This plate closes the front of the electrics bay in a low powered machinery skate and keeps two upright webs parallel. Measured from the skate's centre line and the floor, the webs are 10 mm thick, centred 113 mm to either side and 20 to 139 mm high; they end against the plate's rear face, and each sends a 10 mm long tongue forward between 45 and 95 mm height, while a deck lies on top at 139 mm, a flat tray closes the bay at 20 mm, and turning rollers begin 121 mm out. Two round motor plugs of 20 mm diameter must pass through on axes 78 mm to either side, 86 mm high, and two 3 mm leads on the centre line at the same height, none of them chafing; the plate takes no load beyond holding the webs square, and 300 are needed a year.

The plate has to meet two webs, a deck and a tray, and let leads through. I cut it by laser from 10 mm S355, the same plate as the webs, and weld it to them and to the deck.

It is 236 mm wide, flush with the webs' outer faces at 118 mm, which leaves 3 mm to the rollers. Its height of 119 mm fills the space from tray to deck.

The web tongues enter notches 50.4 mm high, with 0.2 mm of play above and below. They set the webs' height before welding and keep them from moving inwards. The notches are open at the plate's sides, because the tongues end flush there.

The three holes are 30 mm across for rubber grommets with a 24 mm bore. A 20 mm plug passes with 2 mm all round, and no lead touches a cut edge. The middle hole is the same size, so one grommet serves all three. The outline is symmetrical and can't be fitted back to front.

CAD program (FreeCAD, mm):

```python
"""Front plate, drawn lying flat: x is measured from the skate's centre line, y is the height above the floor, and z runs forward from the rear face."""

import FreeCAD as App
import Part
from FreeCAD import Vector

PLATE = 10
SLOT_PLAY = 0.4
FRAME_TOP = 139
FRAME_LOW = 20  # underside of the centre bays
INNER_X = 113
FRONT_TAB = (45, 95)
MOTOR_AT = (-198, 86)  # only the second value is used here: the height of the motor plugs' axes
GROMMET_HOLE = 30
LOOM_X = 78
FRONT_LOOM_Z = MOTOR_AT[1]


def span(x0, x1, y0, y1):
    """A rectangle between limits."""
    return Part.makePlane(x1 - x0, y1 - y0, Vector(x0, y0, 0))


def slot_for(x, tab, thickness=PLATE):
    return span(x - (thickness + SLOT_PLAY) / 2, x + (thickness + SLOT_PLAY) / 2, tab[0] - SLOT_PLAY / 2, tab[1] + SLOT_PLAY / 2)


half = INNER_X + PLATE / 2
plate = span(-half, half, FRAME_LOW, FRAME_TOP).extrude(Vector(0, 0, PLATE))
for s in (-1, 1):
    plate = plate.cut(slot_for(s * INNER_X, FRONT_TAB).extrude(Vector(0, 0, PLATE)))
for x in (-LOOM_X, 0, LOOM_X):
    plate = plate.cut(Part.makeCylinder(GROMMET_HOLE / 2, PLATE, Vector(x, FRONT_LOOM_Z, 0)))

result = plate
Part.show(result)
```
